This closes the filler neck of a 16 L crop-spray tank on a drone, and is opened with wet gloves at every refill. The neck is 125 mm across and 26 mm high, measured from its foot, with a 106 mm opening. Its outside thread is trapezoidal: 130 mm over the crests, 6 mm pitch, crests 1.6 mm wide, flanks at 15°, one and a half turns starting 5.5 mm up. A 2 mm rubber ring on the neck's end is squeezed by 0.3 mm. A breather with a tether snaps into two 8 mm holes, at (14, 6) and (-34, -18) mm from the middle. Liquid sloshes against it but isn't under pressure. Just 300 are made a year.

Polypropylene stands crop chemicals and moulds well. A mould that unscrews its core would not pay at 300 a year, so the skirt is moulded plain, with 0.6° of draft, and the coarse thread is chased on the lathe.

The bore is 126 mm and the groove 131 mm, which leaves 0.5 mm all round for dirt and for a neck that isn't quite round. A relief above the thread and 45° chamfers at both its ends let it start easily, with no feather edge.

The cap is 28 mm high with a 3 mm top. With the ring squeezed, its mouth stays 2.7 mm above the neck's foot, so it seats on the ring and not on the tank.

At 135 mm across the top, about 2 mm of wall is left outside the groove. Twenty-four upright ribs give a wet glove its grip.

CAD program (CadQuery, mm):

```python
"""Filler cap. Comes off in two turns. Its thread is chased after moulding"""

import math
import cadquery as cq

LEAD_IN = 0.5
FILLER_NECK, FILLER_THREAD = (125, 26, 6, 106), (130, 6, 1.6, 5.5, 1.5)
THREAD_FLANK, THREAD_PLAY, GROOVE_PLAY, RELIEF_OVER = 15, 0.5, 0.4, 0.2
CAP_D, CAP_H, CAP_TOP, CAP_RIBS, CAP_RIB = 135, 28, 3, 24, 2
CAP_RELIEF, CAP_CORNER, CAP_DRAFT, GASKET_T, GASKET_SQUEEZE = (14, 22.5), 0.8, 0.6, 2, 0.3
VENT_AT = (14, 6)
TETHER_AT = (-34, -18)
VENT_HOLE = 8


def tan(a):
    return math.tan(math.radians(a))


def turning(points):
    """A half section, (radius, z), revolved about Z."""
    return cq.Workplane("XZ").polyline(points).close().revolve(360, (0, 0, 0), (0, 1, 0))


def helix(root, crest, pitch, tip, start, turns):
    """A right-hand trapezoidal thread about z, half a turn to each solid."""
    foot = tip + (crest - root + 1) * tan(THREAD_FLANK)
    path = cq.Wire.makeHelix(pitch, pitch / 2, root / 2)
    half = (
        cq.Workplane("XZ")
        .polyline([(root / 2 - 0.5, -foot / 2), (crest / 2, -tip / 2), (crest / 2, tip / 2), (root / 2 - 0.5, foot / 2)])
        .close()
        .sweep(path, isFrenet=True)
    )
    return [
        half.rotate((0, 0, 0), (0, 0, 1), 180 * k).translate((0, 0, start + k * pitch / 2))
        for k in range(round(2 * turns))
    ]


CAP_Z = FILLER_NECK[1] + GASKET_T - GASKET_SQUEEZE + CAP_TOP - CAP_H


def cap_groove(size, thread, mouth):
    """The groove for a neck's thread, in a cap whose mouth stands so high on the neck: bore, diameter, pitch, width, start. The lower flanks bear."""
    crest, pitch, tip, start, _ = thread
    rise = GROOVE_PLAY / 2 + THREAD_PLAY * tan(THREAD_FLANK) - 0.03
    return size[0] + 2 * THREAD_PLAY, crest + 2 * THREAD_PLAY, pitch, tip + GROOVE_PLAY, start - mouth + rise - pitch


CAP_GROOVE = cap_groove(FILLER_NECK, FILLER_THREAD, CAP_Z)


def cap_thread(groove, relief):
    """The relief, a 45 degree chamfer to below the root at each end of the thread, and the half turns of groove that run between them."""
    bore, d, pitch, _, start = groove
    root, (low, high) = (d + RELIEF_OVER) / 2, relief
    depth = root - bore / 2 + LEAD_IN
    mouth = turning([(0, 0), (root, 0), (root - depth, depth), (0, depth)])
    run_out = turning([(0, low - depth), (root - depth, low - depth), (root, low), (root, high), (0, high)])
    turns = math.ceil(2 * (low + pitch / 3 - start) / pitch) / 2
    return [mouth, run_out, *helix(*groove, turns)]


def cap_room():
    depth, seat = CAP_H - CAP_TOP, CAP_GROOVE[0] / 2
    room = turning([(0, 0), (seat + depth * tan(CAP_DRAFT), 0), (seat, depth), (0, depth)])
    return room.faces(">Z").edges().fillet(CAP_CORNER)


def cap_outside():
    body = turning([(0, 0), (CAP_D / 2 + CAP_H * tan(1), 0), (CAP_D / 2, CAP_H), (0, CAP_H)])
    body = body.faces(">Z").edges().fillet(3)
    rib = cq.Solid.makeCone(CAP_RIB, CAP_RIB - 0.4, CAP_H - 4)
    ribs = (
        cq.Workplane("XY")
        .polarArray(CAP_D / 2 - 0.4, 180 / CAP_RIBS, 360, CAP_RIBS)
        .eachpoint(lambda loc: rib.moved(loc))
    )
    return body.union(ribs)


cap = cap_outside()
for waste in (cap_room(), *cap_thread(CAP_GROOVE, CAP_RELIEF)):
    cap = cap.cut(waste)

holes = cq.Workplane("XY").pushPoints([VENT_AT, TETHER_AT]).circle(VENT_HOLE / 2).extrude(CAP_H)

result = cap.cut(holes)
```
